When another car's nose seats in this toy car's tail socket, its last 1.7 mm of travel must be passed forward to a rocker that lets the hood go. All sizes are from the ground midway between the side hinges, y toward the tail, z up. The nose stops at y = 28.4. The rocker ends in a round knob, 2.6 mm across, at y = 13.3, z = 9.0, and has a foot ahead of it whose underside is at z = 7.4. The chassis offers a straight channel 2.0 mm wide with its floor at z = 6.1. From y = 20.85 on, a magnet housing blocks it up to z = 11.4, and only the slot above is free. A rib of the car's body crosses over this slot from y = 25.3 to 26.5, with its underside at z = 14.4. The push is 0.8 N at most, and the rocker's spring returns the part. It must slide dry for the toy's whole life. Yearly quantity: 100,000.

Acetal slides on the ABS-type mouldings of a toy without grease. A flat profile 1.6 mm thick leaves 0.2 a side in the channel and moulds in two plain halves.

The profile is a step. A finger 2.3 mm high passes over the magnet housing and ends at y = 30.1, 1.7 mm behind the nose's final position. The body drops down ahead of the housing to meet the knob, 0.03 mm away at rest. Its heel, at y = 20.8, stops on the housing and keeps the trigger from being pushed out through the socket.

The nose pushes about 3.8 mm higher than the knob resists, so 0.8 N makes a tipping couple of 3 N·mm. A thin toe, 0.95 mm high, runs 3.6 mm ahead of the pushing face under the rocker's foot. Its tip presses on the floor while the finger, 15 mm behind, bears up against the body's rib; 0.2 N at each takes that couple.

The part in CadQuery (millimetres):

```python
"""Trigger."""

import cadquery as cq

WALL = 1.3
GAP = 0.3
LEAD_IN = 0.4
SLIDER_T = 1.6
STROKE = 1.7
FLOOR = 4.8
SEAM = 10.6
SOCKET_Y = (28.4, 34.0)
HOOK_NOSE, TRIGGER_HEEL, TRIGGER_Z, FINGER_Z = 10.55, 20.8, FLOOR + WALL + 0.05, (11.6, 13.9)
HOOK_Y = 13.3
HOOK_FOOT_Z = (7.4, 11.6)
KNOB_D = 2.6

# Slider that the other car's nose pushes forward
face, rear, toe = HOOK_Y + KNOB_D / 2 + 0.03, SOCKET_Y[0] + STROKE, HOOK_FOOT_Z[0] - GAP
trigger = (
    cq.Workplane("YZ")
    .polyline([
        (HOOK_NOSE + 0.5, TRIGGER_Z),
        (TRIGGER_HEEL, TRIGGER_Z),
        (TRIGGER_HEEL, FINGER_Z[0]),
        (rear, FINGER_Z[0]),
        (rear, FINGER_Z[1]),
        (TRIGGER_HEEL - 2.4, FINGER_Z[1]),
        (TRIGGER_HEEL - 4.4, SEAM),
        (face + LEAD_IN, SEAM),
        (face, SEAM - LEAD_IN),
        (face, toe),
        (HOOK_NOSE + 0.5, toe),
    ])
    .close()
    .extrude(SLIDER_T / 2, both=True)
)

result = trigger
```
